Please design the floor of a small quadcopter; we need 2,000 a year. The datum is the middle of the craft, x to the left, y to the tail.

- Four arms lie on its upper face. M3 screws come up from below at (±10, ±10) and (±22, ±17).
- Six posts stand on it, with M3 screws from below at (±13, −32), (±13, 26.7) and (±10.8, 66.5).
- A video unit sits at y 46.5, on M2 holes 20 or 25.5 mm square.
- Two upright side plates, 2.5 mm thick, have their inner faces at x ±11.75. Forward of y −60.7 each reaches down past this floor as a chin. Each has a slot 6.4 mm long and 2.8 mm high at y −68, level with this floor, and a foot 5.6 mm long at y −50.5. They swing in sideways, pivoting on the foot.

At full thrust each arm's root presses down with 29 N within 1 mm of the middle. Crashes are frequent, and mass and price count.

At full thrust the four roots press on the plate's middle with 4 × 29 = 116 N, so the weight-saving windows stay at least 13.9 mm away from it. I use phenolic laminate, 2.5 mm thick: half the weight of aluminium and far below the price of carbon. Hard crashes may still break it.

It is flat, so it is routed from sheet. Four windows along the centre line take out weight.

At y −68 a tab 6 mm long on each side enters the side plate's slot. Its root corners are opened with a 1.05 mm radius, because a round cutter can't leave them square. The foot's slot is 6.5 × 3.7 mm, wider than the 2.5 mm foot, so that the side plate can lean as it swings in.

Arm holes are 3.1 mm, close on the screws to limit the arms' shift. Post holes are 3.2 mm. Two small slots at the tail take a tie round the video unit's antenna lead.

CAD program (FreeCAD, mm):

```python
"""Bottom plate."""

import math

import FreeCAD as App
import Part
from FreeCAD import Vector

PLATE_T = 2.5  # this plate and the side plates
CAGE_W = 23.5  # between the side plates
CAGE_IN = CAGE_W / 2
CAGE_OUT = CAGE_IN + PLATE_T
M3_CLEAR = 3.2
M3_CLOSE = 3.1  # at the arm roots
M2_CLEAR = 2.1
ARM_SCREWS = [(10, 10), (22, 17)]  # in one quarter
STANDOFFS = [(13, -32), (13, 26.7), (10.8, 66.5)]  # on one side: front, middle, tail
VIDEO_Y = 46.5
VIDEO_PATTERNS = (20, 25.5)  # video transmitter standards 20 x 20 and 25.5 x 25.5, M2
RELIEF_R = 1.05  # cutter relief at the root of a tab
MORTISE_R = 0.8  # cutter relief in the corners of a slot
TAB_LEAD = 0.4  # rounded tab corners lead into the slots
SWING_PLAY = 0.4  # the side plates swing in over this plate's tabs
NOSE_TAB_Y, NOSE_TAB_L = -68, 6
FOOT_Y = -50.5
FOOT_SLOT = (6.5, 3.7)  # the foot turns in its slot as the side plate swings in
HOOK_Y = -60.7  # rear edge of the side plate's chin
BOTTOM_HALF = [
    (0, 66, 2.2), (3.2, 71.2, 1.5), (12.8, 69.8, 3), (16.5, 61.5, 4), (16.5, 34, 40), (30.3, 17, 5), (16, 0, 3), (30.3, -17, 5), (17, -33.5, 32), (17, -53, 3),
    (CAGE_OUT, HOOK_Y + SWING_PLAY, TAB_LEAD), (CAGE_IN, HOOK_Y + SWING_PLAY, 0),
    (CAGE_IN, NOSE_TAB_Y + NOSE_TAB_L / 2, 0), (CAGE_OUT, NOSE_TAB_Y + NOSE_TAB_L / 2, TAB_LEAD), (CAGE_OUT, NOSE_TAB_Y - NOSE_TAB_L / 2, TAB_LEAD), (CAGE_IN, NOSE_TAB_Y - NOSE_TAB_L / 2, 0),
    (CAGE_IN, -74.6, 1), (0, -76.4, 15),
]
BOTTOM_WINDOWS = [
    [(0, 60.5, 2), (6.6, 49.5, 3), (6.6, 43.7, 3), (0, 38.4, 2)],
    [(0, 30.2, 2.5), (6.7, 19.2, 2), (0, 13.9, 2)],
    [(0, -14.8, 2), (8, -20.4, 2), (0, -33.8, 2.7)],
    [(0, -41.3, 2), (6.8, -46.5, 3), (6.8, -52, 3), (0, -63.2, 1.6)],
]
TAIL_SLOT_AT, TAIL_SLOT = (5.7, 67), (3.2, 1.8)  # for a tie round the antenna lead


def line(a, b):
    return Part.LineSegment(Vector(*a), Vector(*b)).toShape()


def arc(a, through, b):
    return Part.Arc(Vector(*a), Vector(*through), Vector(*b)).toShape()


def outline(corners):
    """A face through corners (x, y, radius)."""
    points = [Vector(x, y, 0) for x, y, _ in corners]
    bends = []  # start, middle and end of the arc at each corner
    for i, (_, _, radius) in enumerate(corners):
        corner = points[i]
        back = (points[i - 1] - corner).normalize()
        ahead = (points[(i + 1) % len(points)] - corner).normalize()
        half_angle = back.getAngle(ahead) / 2
        setback = radius / math.tan(half_angle)
        middle = corner + (back + ahead).normalize() * (radius / math.sin(half_angle) - radius)
        bends.append((corner + back * setback, middle, corner + ahead * setback))
    edges = []
    for i, (start, middle, end) in enumerate(bends):
        if corners[i][2]:
            edges.append(arc(start, middle, end))
        edges.append(line(end, bends[(i + 1) % len(bends)][0]))
    return Part.Face(Part.Wire(edges))


def flipped(corners):
    return [(-x, *rest) for x, *rest in reversed(corners)]


def whole(half):
    """The corners of a half outline and of its mirror image."""
    return half + flipped([c for c in half if c[0]])


def symmetric(half):
    return outline(whole(half))


def both_sides(points):
    return [(side * x, y) for x, y in points for side in (1, -1)]


def four_quarters(points):
    return both_sides(points) + both_sides([(x, -y) for x, y in points])


def holes(points, diameter):
    return [Part.makeCylinder(diameter / 2, PLATE_T + 2, Vector(x, y, -1)) for x, y in points]


def reliefs(corners, radius=RELIEF_R):
    """Dog-bones in inside corners (x, y, way to the open side in x, in y)."""
    return holes([(x + dx * radius * 2 / 3, y + dy * radius * 2 / 3) for x, y, dx, dy in corners], 2 * radius)


def mortise(length, width):
    """A slot along x for a tab: T-bones on its -y side, dog-bones on the other."""
    x, y, r = length / 2, width / 2, MORTISE_R
    reach = r * (2 + math.sqrt(5)) / 3  # of a dog-bone along the walls
    over = r * (math.sqrt(0.5) - 2 / 3)  # of a dog-bone past the corner
    return Part.Face(Part.Wire([
        line((x, -y), (x, y - reach)),
        arc((x, y - reach), (x + over, y + over), (x - reach, y)),
        line((x - reach, y), (-x + reach, y)),
        arc((-x + reach, y), (-x - over, y + over), (-x, y - reach)),
        line((-x, y - reach), (-x, -y)),
        arc((-x, -y), (-x + r, -y - r), (-x + 2 * r, -y)),
        line((-x + 2 * r, -y), (x - 2 * r, -y)),
        arc((x - 2 * r, -y), (x - r, -y - r), (x, -y)),
    ]))


def round_slot(length, width):
    """A slot along x with round ends."""
    r = width / 2
    x = length / 2 - r
    return Part.Face(Part.Wire([
        line((-x, -r), (x, -r)),
        arc((x, -r), (x + r, 0), (x, r)),
        line((x, r), (-x, r)),
        arc((-x, r), (-x - r, 0), (-x, -r)),
    ]))


up = Vector(0, 0, PLATE_T)
roots = [(HOOK_Y + SWING_PLAY, -1), (NOSE_TAB_Y + NOSE_TAB_L / 2, 1), (NOSE_TAB_Y - NOSE_TAB_L / 2, -1)]
plate = symmetric(BOTTOM_HALF).extrude(up)

cutters = reliefs([(side * CAGE_IN, y, side, way) for y, way in roots for side in (1, -1)])
cutters += [symmetric(half).extrude(up) for half in BOTTOM_WINDOWS]
for side in (1, -1):
    foot_slot = mortise(*FOOT_SLOT)
    foot_slot.Placement = App.Placement(
        Vector(side * (CAGE_IN + PLATE_T / 2 - 0.1), FOOT_Y - 0.2, 0),
        App.Rotation(Vector(0, 0, 1), -side * 90),
    )
    cutters.append(foot_slot.extrude(up))
for x, y in both_sides([TAIL_SLOT_AT]):
    cutters.append(round_slot(*TAIL_SLOT).translated(Vector(x, y, 0)).extrude(up))
cutters += holes(four_quarters(ARM_SCREWS), M3_CLOSE)
cutters += holes(both_sides(STANDOFFS), M3_CLEAR)
for pattern in VIDEO_PATTERNS:
    cutters += holes(both_sides([(pattern / 2, VIDEO_Y + way * pattern / 2) for way in (1, -1)]), M2_CLEAR)

result = plate.cut(cutters).removeSplitter()
Part.show(result)
```
